- Carries a ceramic V-groove and moves one glass fibre in sub-micrometre steps, free of play. 40,000 a year.
- Datum: arc; x along the fibre, y rearward, z up.
- Groove block: x 3–7, y ±3, z −4 to 0. It must move 0.4 mm or more each way along the 45° line rising forward.
- Base: z = −34, with 2.5 mm pins at (10.5; 19.5, −40.5), the second a diamond pin relieved along x, and M2 screws at (11.5; 18.5, −36.7).
- Drive: a screw tip under (15, −19.5) rises and falls 0.146 mm about z = −33. It bears on a steel disc, 4 × 1 mm, bonded into this part.
- Return spring above it: 4 mm bore, 4.5 N when it stands on z = −30.
- Keep clear: 8 mm microscope barrels on the lines falling 45° forward and rearward from the arc, from 12 mm out; a frame with an opening x ±11, y ±8.8, at z −14.5 to −10.5.
- −10 to 50 °C.

A slide would have play, so the arm bends at a neck. For motion at 45° the neck must lie on the 45° line below the groove: it is at y = z = −31.5. The screw acts 12 mm from it and the groove is 44.5 mm away, so 0.146 mm becomes 0.54 mm.

Glass-filled PBT is stiff and moulds arm, neck and foot in one piece. The neck is 0.9 mm thick and 5 mm long, of which 4.1 mm is effective between its rounded ends. It turns 0.7°, a strain of 0.13%, or about 13 MPa. Bending it takes some 2.1 N at the screw, so the 4.5 N spring always keeps contact. The gate is at the foot, away from the neck.

The foot is 14 mm wide. From the push point a narrower beam climbs past the forward microscope, staying beyond x = 4.6. At its top an open corner locates the groove block from below and behind, for bonding in line.

A 4.1 mm pocket takes the disc and a 3.4 mm peg centres the spring. The pin holes are reamed.

The model, in CadQuery:

```python
"""Flexure. The neck lies 45 degrees below the groove, so the groove moves at 45 degrees; the frame around the arm stops a knock."""

import math

import cadquery as cq

SIDES = (-1, 1)
BASE_Z = -34
DOWEL_D = 2.5
NECK, NECK_T, NECK_L, PUSH, ANVIL = -31.5, 0.9, 5, (15, -19.5), (4, 1)
FLEXURE_SCREWS, FLEXURE_DOWELS = [(PUSH[0] + s * 3.5, -36.7) for s in SIDES], [(PUSH[0] + s * 4.5, -40.5) for s in SIDES]
GROOVE_X = (3, 7)
GROOVE_HALF = 3


def inset(points, distance):
    """Moves the sides of a counterclockwise polygon inward, keeping its corners sharp."""
    corners = [cq.Vector(x, y, 0) for x, y in points]
    up = cq.Vector(0, 0, 1)
    moved = []
    for i, corner in enumerate(corners):
        before = up.cross(corner - corners[i - 1]).normalized()
        after = up.cross(corners[(i + 1) % len(corners)] - corner).normalized()
        p = corner + (before + after) * (distance / (1 + before.dot(after)))
        moved.append((p.x, p.y))
    return moved


FLEXURE_UNDERSIDE = [(-44, BASE_Z), (NECK - NECK_L / 2 - 0.5, BASE_Z), (NECK - NECK_L / 2, NECK - 1.5), (-15, NECK - 1.5), (1, -7.5), (4.5, -6.4)]
FLEXURE_TOP = [(4.5, -2.8), (-3, -2.8), (-3.3, -7.5), (-16.8, NECK + 1.5), (-44, NECK + 1.5)]
FLEXURE_PLAN = [(8, -43), (22, -43), (22, -24), (19, -16.4), (10, -16.4), (10, 4.4), (2.4, 4.4), (2.4, -3.6), (4.6, -5), (4.6, -20), (8, -24)]

# side profile in y, z; depth is x
flexure = cq.Workplane("YZ").polyline(FLEXURE_UNDERSIDE + FLEXURE_TOP).close().extrude(25)

# plan outline, with 0.6 degrees of draft
height = -2 - BASE_Z
plan = (
    cq.Workplane("XY", origin=(0, 0, BASE_Z))
    .polyline(FLEXURE_PLAN).close()
    .workplane(offset=height)
    .polyline(inset(FLEXURE_PLAN, height * math.tan(math.radians(0.6)))).close()
    .loft(ruled=True)
)
flexure = flexure.intersect(plan)

# the V-groove lies in this corner, and is bonded under a gauge fibre that also lies in the other fibre's groove, across the arc
corner = cq.Workplane("XY").box(GROOVE_X[1], GROOVE_HALF + 5, 4, centered=False).translate((0, -5, -4))
flexure = flexure.cut(corner)

# the neck is left between two rounded slots
for s in SIDES:
    slot = (
        cq.Workplane("YZ")
        .center(NECK, NECK + s * (NECK_T / 2 + 3) / 2)
        .rect(NECK_L, 3 - NECK_T / 2)
        .extrude(25)
        .edges("|X").fillet(0.9)
    )
    flexure = flexure.cut(slot)

push = cq.Workplane("XY", origin=(*PUSH, NECK + 1.5)).circle(3.4 / 2).extrude(2, taper=5)
flexure = flexure.union(push)

base = cq.Workplane("XY", origin=(0, 0, BASE_Z))
screws = base.pushPoints(FLEXURE_SCREWS).circle(2.2 / 2).extrude(NECK + 2 - BASE_Z)
anvil = base.pushPoints([PUSH]).circle((ANVIL[0] + 0.1) / 2).extrude(NECK - 1.5 + ANVIL[1] - BASE_Z)
dowels = base.pushPoints(FLEXURE_DOWELS).circle((DOWEL_D + 0.02) / 2).extrude(5.5)
flexure = flexure.cut(screws).cut(anvil).cut(dowels)

result = flexure
```
